- Keeps dust and splashes out of an electronics housing, 66 x 56 mm, at both of its ends. One shape must serve both joints, so 20,000 a year are needed for 10,000 units.
- All outlines are centred on the 66 x 56 end.
- Closed end, against a flat metal face: the housing has a raised pad of 56.4 x 46.4, 0.8 high, which touches that face. The seal lies round the pad.
- Open end: the housing's walls are 3.5 thick. A board groove in each side wall leaves only 2.3 of it over a height of 2.8. The end plate has a recess of 63.6 x 53.6 with corners of radius 3.2, 0.8 deep, and is hollow inside 56.4 x 46.4.
- Metal stops hold both gaps at 0.8. A few M4 screws close them, so the seal must be soft.
- It must stay in place while the parts are brought together by hand.
- 5 to 50 °C, no air pressure.

With no pressure to hold, a soft seal is enough, and a soft one does not bow the castings between their few screws. I cut it from closed-cell foam, which does not soak up splashes. The sheet has an adhesive side, so the frame stays on the housing during assembly. A steel-rule die cuts the whole outline in one stroke.

The foam is 1.3 mm thick. In the 0.8 mm gap it is squeezed by 0.5, or 38 %, which takes up small errors in the cast faces.

The frame is 63.2 x 53.2 outside and 56.8 x 46.8 inside. That leaves 0.2 a side in the end plate's recess and 0.2 round the housing's pad, so the same piece fits both joints. The strip is 3.2 wide, enough to handle without tearing.

Its outer edge lies 1.4 in from the housing's side. At the board grooves, where 2.3 of wall is left, 0.9 of the strip still bears on metal. A frame set 1 mm further in would leak there.

The part in CadQuery (millimetres):

```python
"""Serial gasket, drawn in place at the housing's closed end.

x = 0 is the flat metal face, and the housing lies toward -x. y = 0 is the middle
of the 66 mm width and z = 0 the housing's underside, so the frame's centre is at z = 28.
The foam is drawn unsqueezed, and so passes the 0.8 gap by 0.25 on each side.
"""

import cadquery as cq

FOAM = 1.3
SQUEEZED = 0.8
SERIAL_W = 66
SERIAL_H = 56

FRAME_OUT = (SERIAL_W - 2 * 1.4, SERIAL_H - 2 * 1.4)
FRAME_IN = (SERIAL_W - 2 * 4.6, SERIAL_H - 2 * 4.6)
FRAME_R = 3
WINDOW_R = 1.5


def make_serial_gasket():
    plane = cq.Workplane("YZ", origin=(-SQUEEZED / 2 - FOAM / 2, 0, SERIAL_H / 2))
    window = plane.rect(*FRAME_IN).extrude(FOAM).edges("|X").fillet(WINDOW_R)
    return plane.rect(*FRAME_OUT).extrude(FOAM).edges("|X").fillet(FRAME_R).cut(window)


result = make_serial_gasket()
```
